The lead of a micro servo gets tugged whenever someone unplugs it, and its solder joints must not feel that. Design the strain relief where it leaves the case; 5,000 a year.

Let x = 0 be the case's end face, outward positive, and z = 0 the floor of the outlet. The outlet is 3.8 mm wide and 3.9 mm high, open at the top until the upper case piece closes it. Behind a 0.6 mm wall it widens to 5.2 mm, from x = -0.6 to -1.8. In the middle its floor reaches in only to x = -0.7; behind that the case is 1 mm deeper, and the ribbon comes up from there. The upper piece has a pocket over this wider part, 5.2 mm wide and 0.8 mm deep.

The lead is a flat ribbon, 2.4 × 0.8 mm. It comes from under the motor, reaching z = 0 at x = -1.55 and already climbing at about 40°. It should leave near z = 3, sloping gently upward. Dust should stay out. Nothing may stick out more than 1 mm beyond the end face.

A loose grommet would let the ribbon slide, so this one is moulded onto it in TPE. The ribbon lies edgewise in the mould's parting, and the two halves hold it in an S-bend with 2.45 mm radii: it steepens to 72° inside the grommet and flattens to about 32° at the nose. A pull then has to drag it round two bends as well as break the bond.

The flange is 5 mm wide and 0.9 mm thick. It overlaps the 3.8 mm outlet by 0.6 mm on each side, so a tug ends on the inside of the end wall. Its top stands in the upper piece's pocket, which stops it tipping.

The body is 3.7 mm wide, to drop in easily, but 4 mm high in a 3.9 mm outlet, so closing the case squeezes it by 0.1 mm against dust. Chamfers lead it in, and its nose stands out 0.4 mm.

The model, in CadQuery:

```python
"""Grommet. The strain relief, moulded onto the ribbon, which it holds in its S-bend. Its flange bears on the inside of the end wall. x = 0 is the case's end face."""

import math
import cadquery as cq

length = 20
lower_seam = 5.5
core_d = 0.8
notch_w = 3.8
notch_z = 1.6
notch_wall = 0.6
flange_w = 5.2
tongue_h = 0.8
grommet_back, grommet_nose, grommet_play, grommet_squeeze, grommet_lead_in = 8.45, 0.4, 0.05, 0.1, 0.3
lead_low, lead_r, rise_x, rise_angle, rise_run, outlet_angle = 1.05, 2.45, 6.9, 72, 0.5, 26  # the lead's S-bend round the motor's tail


def polar(r, degrees, x=0, y=0):
    return x + r * math.cos(math.radians(degrees)), y + r * math.sin(math.radians(degrees))


def lead_rise():
    """x and z along the lead's S-bend, from under the motor to outside the case. Here x counts from the case's middle and z from its underside."""
    middle = polar(lead_r, rise_angle / 2 - 90, rise_x, lead_low + lead_r)
    knee = polar(lead_r, rise_angle - 90, rise_x, lead_low + lead_r)
    hip = polar(rise_run, rise_angle, *knee)
    outlet = polar(lead_r, outlet_angle + 90, *polar(lead_r, rise_angle - 90, *hip))
    return [(rise_x, lead_low), middle, knee, hip, outlet]


def lead_way():
    """The ribbon along that bend, in the grommet's coordinates."""
    foot, middle, knee, hip, outlet = [(x - length / 2, z - notch_z) for x, z in lead_rise()]
    path = (
        cq.Workplane("XZ")
        .moveTo(*foot)
        .threePointArc(middle, knee)
        .lineTo(*hip)
        .tangentArcPoint(outlet, relative=False)
        .wire()
    )
    return cq.Workplane("YZ", origin=(foot[0], 0, foot[1])).slot2D(3 * core_d, core_d).sweep(path)


back, front = grommet_back - length / 2, -notch_wall - grommet_play
height = lower_seam - notch_z
flange_h = height + tongue_h - grommet_play

body = (
    cq.Workplane("XY", origin=(back, 0, 0))
    .box(grommet_nose - back, notch_w - 2 * grommet_play, height + grommet_squeeze, centered=(False, True, False))
    .faces("<Z")
    .edges("|X")
    .chamfer(grommet_lead_in)
)
side = (
    cq.Workplane("YZ")
    .center(0, flange_h / 2)
    .rect(flange_w - 4 * grommet_play + 0.1, flange_h)
    .extrude(2 * back)
    .edges("|X")
    .chamfer(grommet_lead_in + 0.05)
)
flange = (
    cq.Workplane("XY")
    .center((back + front) / 2, 0)
    .slot2D(flange_w - 4 * grommet_play, front - back, 90)
    .extrude(flange_h)
    .intersect(side)
)

result = body.union(flange).cut(lead_way())
```
